Front housing of a one-hand remote control, 300,000 a year, for a cheap indoor toy.

Datum: the foot, on the middle line of the head and the seam plane; x across, y up, z forward.

- Rear shell: 107 mm long, 49 mm over the head, plus half of a round antenna boss on top, 7 mm across to y = 111 and about 5 mm from there to y = 115. Its lip stands 1.0 mm high, 0.9 mm inside the outline. Its 2 mm screws arrive at (±19.6, 88, 0) and (0, 22, 2.6), reaching z = 4.7 and 6.7.
- Circuit board: front face at z = 2.4, 2.2 mm holes at (-11.5, 97) and (11.5, 75), 2 mm screws reaching z = 7.2.
- Two 8.6 mm button caps at (±6.9, 86), flange tops at z = 9.77. Each has a flat lug 5 mm long, 0.75 mm from x = 0, that sweeps z = 8.1 to 9.8; the caps must not turn.
- Antenna wire, 0.6 mm, leaves the top along x = z = 0.
- A 0.2 mm film label on the grip must resist picking.
- Firm grip; thumb finds the buttons by feel.

Everything faces the seam or the front, so one ABS moulding parted at the seam needs no slides. Walls are 1.7 mm, but the slopes round the button panel are about 2.4 mm and the half boss for the antenna is up to 3.1 mm thick, and over the screw pilots at x = ±19.6, which end at z = 7.5 under a slope at z = 11.2, the plastic is 3.7 mm deep; these cool last and may sink a little. Over the pilots a sink would show on the slopes, so those two must run 1 mm deeper, which leaves 2.7 mm.

The head rises to a button panel whose underside lies at z = 9.8, just above the cap flanges. Holes of 8.9 mm give the caps 0.15 mm all round. Between them a rib 1.1 mm thick and 2.2 mm deep passes both lugs with 0.2 mm to spare and keeps the caps upright.

Bosses, 4 mm at their ends, meet the rear shell and the board. Their cored pilots give every screw at least 4.1 mm of plastic. A rebate 1.1 mm deep takes the rear lip.

Half of the stepped antenna boss is moulded here, with a groove for the wire. The label lies in a recess 0.3 mm deep behind a 0.4 mm bead, so its edges are hard to pick. Rings round the buttons and a diamond texture 0.2 mm high guide the thumb.

The model, in CadQuery:

```python
"""Handset front."""

import math
import cadquery as cq

WALL = 1.7
RIB = 1.3
DRAFT = 0.7
LIP_HIGH, LIP_OUT, LIP_PLAY = 1.0, 0.9, 0.1  # step joint at the seam
PILOT_D = 1.6
BOSS_D = 4
BOARD_THICK = 1.2
DOOR = 1.5
AA_CELL = 14.3  # IEC R6
AA_ROOF = DOOR + 0.25 + AA_CELL + 0.25
FACE, BACK, BEZEL, PANEL = 9, -15, 12.3, 11.5
HEAD = [(16.4, 58), (17.1, 65), (20, 71.5), (23.4, 79.3), (24.7, 88.3), (23.1, 96.4), (18.4, 102.3), (10, 105.9), (0, 107)]
SPINE = [(11, 0), (15.7, 2.2), (17.5, 8), (17.4, 20), (17, 33), (16.6, 47)]
SCALLOPS = [(-16.5, 52), (-17.5, 46.6), (-18.7, 42.4), (-17.3, 37.7), (-16.5, 32.5), (-17.4, 27.8), (-18.7, 23.8), (-17.4, 19.9), (-16.7, 16),
            (-17.7, 11.4), (-19.4, 6.8), (-19.6, 3.2), (-18.2, 0.8), (-15.5, 0)]
BEZEL_FOOT = [(4.2, 65.6), (7.6, 60.6), (14.3, 66.3), (18.3, 72.4), (21.6, 79.8), (22.8, 88.2), (21.4, 95.6), (17.3, 100.7), (9.6, 104), (0, 105.1)]
BEZEL_RIM = [(4.8, 67.6), (7.6, 63.6), (11.6, 67.6), (14.8, 72.6), (17.2, 79.3), (18, 86.5), (16.8, 92.6), (13.4, 96.4), (7.5, 98.1), (0, 98.5)]
KNURL_PITCH, KNURL_HIGH = 2, 0.2
GROOVES = [[(-17, 58.7), (1, 53.6), (17, 44.7)], [(-17, 56.8), (3.5, 38.5), (17.6, 12)], [(-17, 55), (-10.4, 30), (-19.8, 3.5)]]
GROOVE_WIDE, GROOVE_DEEP = 0.8, 0.4
LABEL = [(-15.2, 5.5), (12, 5.5), (4.6, 31), (-8.6, 46.6), (-7.7, 26)]
LABEL_RECESS = 0.3
LABEL_PLAY = 0.4
BEAD_WIDE = 1.2
BEAD_HIGH = 0.4
BUTTONS = [(-6.9, 86), (6.9, 86)]
BUTTON_D = 8.6
BUTTON_RING_D = 10.6
BUTTON_RING_HIGH = 0.4
KEY_LONG, KEY_WIDE, KEY_DEEP = 5, 1.1, 2.2  # a rib between the buttons keeps their caps from turning
MAST = [(3.5, 105.6), (3.5, 111), (2.6, 111.3), (2.5, 115)]  # stepped antenna boss: radius, height
AERIAL_D = 0.6
HEAD_SCREWS = [(-19.6, 88), (19.6, 88)]
GRIP_SCREW = (0, 22)
SENDER_AT = (0, 86, 1.2)
SENDER_SCREWS = [(-11.5, 11), (11.5, -11)]


def block(x0, x1, y0, y1, z0, z1):
    """A rib, pad or pocket with these sizes at z0, drafted toward z1."""
    return (
        cq.Workplane("XY", origin=((x0 + x1) / 2, (y0 + y1) / 2, z0))
        .rect(abs(x1 - x0), abs(y1 - y0))
        .extrude(z1 - z0, taper=DRAFT)
    )


def post(at, d, root, tip):
    """A boss or cored hole, d across at its tip and drafted toward its root."""
    root_r = d / 2 + abs(tip - root) * math.tan(math.radians(DRAFT))
    return (
        cq.Workplane("XZ")
        .polyline([(0, root), (root_r, root), (d / 2, tip), (0, tip)])
        .close()
        .revolve(360, (0, 0, 0), (0, 1, 0))
        .translate((at[0], at[1], 0))
    )


def prism(wire, height):
    """The inside of a level wire, extruded along z."""
    return cq.Solid.extrudeLinear(wire, [], cq.Vector(0, 0, height))


def inset(points, by):
    """The points of an anticlockwise curve, moved inward."""
    points = [cq.Vector(p) for p in points]
    ahead = [(b - a).normalized() for a, b in zip(points, points[1:])]
    ways = [(a + b).normalized() for a, b in zip([ahead[0], *ahead], [*ahead, ahead[-1]])]
    return [p + cq.Vector(-w.y, w.x, 0) * by for p, w in zip(points, ways)]


def distances(points):
    """How far along the line through the points each of them lies."""
    steps = [0]
    for a, b in zip(points, points[1:]):
        steps.append(steps[-1] + math.dist(a, b))
    return steps


def handset_line(by, z):
    """The handset's outline, moved inward and laid at height z."""
    points = [*SPINE, *HEAD, *[(-x, y) for x, y in HEAD[-2::-1]], *SCALLOPS]
    moved = inset([(x, y, z) for x, y in [(0, 0), *points, (0, 0)]], by)[1:-1]
    moved[0], moved[-1] = cq.Vector(points[0][0], by, z), cq.Vector(points[-1][0], by, z)
    level = cq.Vector(1, 0, 0)
    return cq.Wire.assembleEdges([
        cq.Edge.makeSpline(moved, tangents=[level, level], parameters=distances(points), scale=False),
        cq.Edge.makeLine(moved[-1], moved[0]),
    ])


def handset_half(top, wall=0, edge=0):
    """One solid half from the seam to its face, a wall inside the skin, with a rounded edge."""
    top -= wall
    draft = top * math.tan(math.radians(DRAFT))
    half = cq.Workplane(obj=cq.Solid.makeLoft([handset_line(wall, 0), handset_line(wall + draft, top - edge)], True))
    if edge:
        turns = [math.radians(a) for a in (0, 27, 54, 80)]
        half = half.union(cq.Solid.makeLoft(
            [handset_line(draft + edge * (1 - math.cos(t)), top - edge * (1 - math.sin(t) / math.sin(turns[-1]))) for t in turns]
        ))
    return half


def shield(half, by, z):
    """The outline of the raised head, with a notch at its lower end, moved inward and laid at height z."""
    (nx, ny), (fx, fy), *arc = half
    points = [(fx, fy), *arc, *[(-x, y) for x, y in arc[-2::-1]], (-fx, fy)]
    moved = inset([(x, y, z) for x, y in points], by)
    moved[0], moved[-1] = cq.Vector(fx + 0.2 * by, fy + 1.6 * by, z), cq.Vector(-fx - 0.2 * by, fy + 1.6 * by, z)
    notch = [moved[-1], cq.Vector(-nx - by / 2, ny + by, z), cq.Vector(nx + by / 2, ny + by, z), moved[0]]
    rim = BEZEL_RIM[1:] + [(-x, y) for x, y in BEZEL_RIM[-2:0:-1]]
    return cq.Wire.assembleEdges([
        cq.Edge.makeSpline(moved, parameters=distances(rim)),
        *[cq.Edge.makeLine(a, b) for a, b in zip(notch, notch[1:])],
    ])


def bezel(wall=0):
    return cq.Solid.makeLoft(
        [shield(BEZEL_FOOT, wall, FACE - wall * 1.05 - 0.05), shield(BEZEL_RIM, wall * 0.3, BEZEL - wall * (BEZEL - PANEL + WALL) / WALL)],
        True,
    )


def mast():
    """One half of the stepped antenna boss."""
    return (
        cq.Workplane("XY")
        .polyline([(0, MAST[0][1]), *MAST, (0, MAST[-1][1] + 0.1)])
        .close()
        .revolve(180, (0, 0, 0), (0, -1, 0))
    )


def aerial_way():
    return cq.Workplane("XZ", origin=(0, MAST[0][1] - 3, 0)).circle(AERIAL_D / 2 + 0.1).extrude(-14)


def label_outline(by, z):
    """The label's outline, moved outward and laid at height z."""
    foot, corner, bulge, apex, hollow = LABEL
    outline = (
        cq.Workplane("XY")
        .moveTo(*foot)
        .lineTo(*corner)
        .threePointArc(bulge, apex)
        .threePointArc(hollow, foot)
        .close()
        .val()
    )
    outline = outline.fillet2D(3, [max(outline.Vertices(), key=lambda v: v.X)])
    outline = outline.fillet2D(0.5, [v for v in outline.Vertices() if v.X < 0])
    return outline.offset2D(by)[0].moved(cq.Location((0, 0, z)))


def knurl_places():
    """The diamonds of the button panel's texture."""
    field = prism(shield(BEZEL_RIM, 1.2, -1), 2)
    grid = [(i * KNURL_PITCH / 2, BUTTONS[0][1] + j * KNURL_PITCH / 2) for i in range(-17, 18) for j in range(-22, 13) if (i + j) % 2 == 0]
    return [p for p in grid if min(math.dist(p, b) for b in BUTTONS) > BUTTON_RING_D / 2 + 0.1 and field.isInside(cq.Vector(*p, 0))]


bx, by, bz = SENDER_AT
screws = [(at, 0, FACE) for at in HEAD_SCREWS] + [(GRIP_SCREW, BACK + AA_ROOF + RIB, FACE)] + [((bx + x, by + y), bz + BOARD_THICK, PANEL) for x, y in SENDER_SCREWS]

bosses = cq.Workplane("XY")
for at, z, _ in screws:
    bosses = bosses.union(post(at, BOSS_D, BEZEL, z))
bosses = bosses.intersect(handset_half(FACE, WALL / 2).union(bezel(WALL / 2)))
for at, z, skin in screws:
    bosses = bosses.cut(post(at, PILOT_D - 0.1, z - 0.1, skin - WALL + 0.2))

part = (
    handset_half(FACE, edge=1.7)
    .union(bezel())
    .union(mast())
    .cut(handset_half(FACE, WALL))
    .cut(bezel(WALL))
    .cut(prism(handset_line(LIP_OUT - LIP_PLAY, 0), LIP_HIGH + LIP_PLAY))
    .cut(aerial_way())
    .union(bosses)
    .cut(cq.Solid.makeLoft([shield(BEZEL_RIM, 1.1, PANEL), shield(BEZEL_RIM, 0.6, BEZEL + 0.1)], True))  # button panel
)

for at in BUTTONS:
    part = part.union(post(at, BUTTON_RING_D, PANEL, PANEL + BUTTON_RING_HIGH))
part = part.cut(
    cq.Workplane("XY", origin=(0, 0, PANEL + BUTTON_RING_HIGH))
    .pushPoints(BUTTONS)
    .circle(BUTTON_D / 2 + 0.15)
    .extrude(-(WALL + BUTTON_RING_HIGH + 0.1))
)
part = part.union(block(-KEY_WIDE / 2, KEY_WIDE / 2, by - KEY_LONG / 2, by + KEY_LONG / 2, PANEL - WALL, PANEL - WALL - KEY_DEEP))

# style lines across the grip
for start, middle, end in GROOVES:
    part = part.cut(
        cq.Workplane("XY", origin=(0, 0, FACE))
        .moveTo(*start)
        .threePointArc(middle, end)
        .offset2D(GROOVE_WIDE / 2)
        .extrude(-GROOVE_DEEP)
    )

part = part.union(prism(label_outline(LABEL_PLAY + BEAD_WIDE, FACE), BEAD_HIGH))  # bead round the label's recess
part = part.cut(prism(label_outline(LABEL_PLAY, FACE + BEAD_HIGH), -BEAD_HIGH - LABEL_RECESS))

knurls = (
    cq.Workplane("XY", origin=(0, 0, PANEL))
    .pushPoints(knurl_places())
    .polygon(4, KNURL_PITCH * 0.58 * math.sqrt(2))
    .extrude(KNURL_HIGH, taper=55)
)

result = part.union(knurls)
```
